- Clamps a drone's motor pod to its arm, as the loose half of a split clamp.
- The arm is a 30 mm aluminium tube. Distances run inward along it from the motor's axis.
- The pod's fixed half meets this part on a plane through the tube's axis and ends at 96 mm.
- Its M3 threaded holes lie at 64 and 87 mm, 21.5 mm to each side.
- A separate cover ends at 54.7 mm and must come off without loosening the clamp.
- The motor pulls with 100 N at its axis, away from this part on upright pods and toward it on hanging ones.
- Constant vibration; rain and spray.
- 300 a year.

Thrust tries to lever the pod off the tube. About the clamp's end at 96 mm, the pair of screws nearer the motor carries 100 x 96 / (96 - 64) = 300 N, or 150 N each. That is light work for M3, but the clamping force has to last under vibration. A plastic cap would creep and lose it, so this one is milled from 6061-T6.

It runs from 55 to 96 mm, 0.3 mm clear of the cover. A 3 mm arch covers the tube. Its faces stop 0.5 mm short of the parting plane, so the screws close on the tube and not on the pod.

The ears are 5.5 mm thick under the screw heads. Milled seats of 6.2 mm let the heads sit close beside the arch, and a wide blend joins ears and arch.

The part in FreeCAD (millimetres):

```python
"""Neck cap. The other half of the pod's clamp on the arm tube."""

import math
import FreeCAD as App
import Part
from FreeCAD import Vector

M3_CLEAR = 3.4
TUBE_D = 30
NECK_R = 18
NECK_OUT = -96
NECK_BLEND = 8.5
EAR_X, EAR_Y, EAR_R, EAR_T, EAR_BLEND, CLAMP_GAP = (-64, -87), 21.5, 4.5, 6, 3.3, 0.5
CAP_END = -55
SCREW_SEAT = 6.2
SIDES = (1, -1)
EAR_SCREWS = [(x, side * EAR_Y) for x in EAR_X for side in SIDES]


def bore(shape, start, way, d, length):
    """A round hole in the part being built, from a point along a direction."""
    return shape.cut(Part.makeCylinder(d / 2, length, Vector(*start), Vector(*way)))


def line(a, b):
    return Part.LineSegment(a, b).toShape()


def arc(a, b, c):
    return Part.Arc(a, b, c).toShape()


def cap_section():
    def at(y, z):
        return Vector(CAP_END, y, z)

    ear_end = EAR_Y + EAR_R + 2
    tube_y = math.sqrt((TUBE_D / 2) ** 2 - CLAMP_GAP ** 2)

    # The blend touches the top of the ears and the round of the neck
    reach = NECK_R + NECK_BLEND
    blend_z = EAR_T + NECK_BLEND
    blend_y = math.sqrt(reach ** 2 - blend_z ** 2)
    neck_y, neck_z = blend_y * NECK_R / reach, blend_z * NECK_R / reach
    half = math.atan2(blend_y, blend_z) / 2
    mid_y = blend_y - NECK_BLEND * math.sin(half)
    mid_z = blend_z - NECK_BLEND * math.cos(half)

    edges = [
        arc(at(-neck_y, neck_z), at(0, NECK_R), at(neck_y, neck_z)),
        arc(at(-tube_y, CLAMP_GAP), at(0, TUBE_D / 2), at(tube_y, CLAMP_GAP)),
    ]
    for side in SIDES:
        edges += [
            line(at(side * tube_y, CLAMP_GAP), at(side * ear_end, CLAMP_GAP)),
            line(at(side * ear_end, CLAMP_GAP), at(side * ear_end, EAR_T)),
            line(at(side * ear_end, EAR_T), at(side * blend_y, EAR_T)),
            arc(at(side * blend_y, EAR_T), at(side * mid_y, mid_z), at(side * neck_y, neck_z)),
        ]
    return Part.Face(Part.Wire(Part.sortEdges(edges)[0]))


def cap_plan():
    edges = [
        line(Vector(x, -NECK_R, 0), Vector(x, NECK_R, 0)) for x in (NECK_OUT, CAP_END)
    ]
    root_y = NECK_R + EAR_BLEND
    bend = EAR_BLEND * math.sqrt(0.5)
    for side in SIDES:
        def at(x, y):
            return Vector(x, side * y, 0)

        start = NECK_OUT
        for x in sorted(EAR_X):
            left, right = x - EAR_R, x + EAR_R
            root_left, root_right = left - EAR_BLEND, right + EAR_BLEND
            edges += [
                line(at(start, NECK_R), at(root_left, NECK_R)),
                arc(at(root_left, NECK_R), at(root_left + bend, root_y - bend), at(left, root_y)),
                line(at(left, root_y), at(left, EAR_Y)),
                arc(at(left, EAR_Y), at(x, EAR_Y + EAR_R), at(right, EAR_Y)),
                line(at(right, EAR_Y), at(right, root_y)),
                arc(at(right, root_y), at(root_right - bend, root_y - bend), at(root_right, NECK_R)),
            ]
            start = root_right
        edges.append(line(at(start, NECK_R), at(CAP_END, NECK_R)))
    return Part.Face(Part.Wire(Part.sortEdges(edges)[0]))


part = cap_section().extrude(Vector(NECK_OUT - CAP_END, 0, 0))
part = part.common(cap_plan().extrude(Vector(0, 0, NECK_R + 1)))
for x, y in EAR_SCREWS:
    part = bore(part, (x, y, 0), (0, 0, 1), M3_CLEAR, NECK_R)
    part = bore(part, (x, y, EAR_T), (0, 0, 1), SCREW_SEAT, NECK_R)

result = part.removeSplitter()
Part.show(result)
```
